When the door of an outdoor generator housing stands open at 90°, a slotted stay stops it, and this lug holds the stay's pin on the frame. The lug sits on the room face of the steel lining above the door, whose opening ends at an upper edge that serves as datum: the pin's axis is upright, 46 mm into the room from the lining, and its shoulder seats 10 mm below that edge. The lining is 3 mm S235 sheet, and the door frame's head beam backs it only from 25 mm above the edge upward. The pin is a shoulder screw entered from below, with 13 mm of M8 thread and a shoulder 10 mm long round which the 8 mm stay slides; a gust of 0.5 kN/m² on the open door pulls it with 1.35 kN, of which 0.75 kN acts along the wall and 1.13 kN toward the lining, and 80 lugs are made a year.

The pin seats lower than the edge of the opening, but the lug can only be welded to the lining above that edge. So the profile is stepped: the foot starts 5 mm above the edge, and the nose drops 15 mm below the foot to meet the pin. This outline is laser-cut from 20 mm S235 plate, then drilled and tapped M8 from its lower edge. The hole is 20 mm deep for 13 mm of thread, and 6 mm of steel remains on each side of it.

The nose is the lug's weakest section, 20 mm wide and 32 mm deep where it meets the foot, 20 mm above the middle of the stay. The pull along the wall bends it with 750 N × 20 mm / 2,133 mm³ = 7 MPa. The pull toward the lining adds 1,130 N × 20 mm / 3,413 mm³ = 7 MPa. The worst corner sees about 14 MPa, far below yield. The foot, 20 mm wide and 110 mm high, sees only 750 N × 46 mm / 7,333 mm³ = 5 MPa from the one and 1,130 N × 75 mm / 40,333 mm³ = 2 MPa from the other.

The lining is weaker than the lug. With a foot only 30 mm high, just its top 10 mm would lie over the head beam, and the sheet would have to carry 1,130 N × 40 mm = 45 Nm about the beam's lower edge. Spread over some 70 mm of sheet, that is 45,200 N·mm / 105 mm³ = 430 MPa, and S235 yields at 235 MPa. So the foot is 110 mm high and bears on the beam. The beam's corner is rounded by 8 mm, so the foot tips about a line 33 mm above the opening's edge, 48 mm above the middle of the stay. Its top edge, 82 mm above that line, pulls away from the beam with only 1,130 N × 48 mm / 82 mm = 660 N. But the pull along the wall also tips the foot sideways, with 750 N × 46 mm = 34.5 Nm on 20 mm of width, and lifts one side with 1.7 kN.

The sheet must not carry this alone. It needs a slot 8 mm wide along each side of the foot, from 35 to 115 mm above the opening's edge, which the weld fills so that it ties the foot to the beam itself. The lining doesn't have these slots yet; its designer is asked for them, and the lug isn't to be welded on without them. The beam's wall is 4 mm thick. Over 80 mm of it, half the sideways moment on each side of the foot gives 17,250 N·mm / 213 mm³ = 81 MPa, and the 660 N on the 100 mm wide face adds 660 N × 100 mm / 8 / 213 mm³ = 39 MPa. Together that is 120 MPa, about half of yield. A foot 80 mm high would reach the beam too, but with its shorter welds and greater pull the wall would see some 230 MPa.

CAD program (OpenSCAD, mm):

```openscad
// Frame stay lug. The origin is on the pin's axis where its shoulder seats,
// 10 below the edge of the lining's opening; y points into the room, z up.

$fn = 96;

SURROUND_T = 3;
JAMB = [100, 100, 4];
REVEAL = SURROUND_T + JAMB[1];
STAY_PIN = [7, 152];
FRAME_LUG_T = 20;
eps = 0.01;

module frame_stay_lug() {
    wall = REVEAL + SURROUND_T - STAY_PIN[1];
    top = 125;  // 10 below the head beam's upper edge
    difference() {
        rotate([90, 0, 90])
            linear_extrude(FRAME_LUG_T, center = true)
                polygon([[wall, 15], [-16, 15], [-16, 0], [16, 0], [16, top], [wall, top]]);
        translate([0, 0, -eps])
            cylinder(d = 8, h = 20 + eps);
    }
}

frame_stay_lug();
```
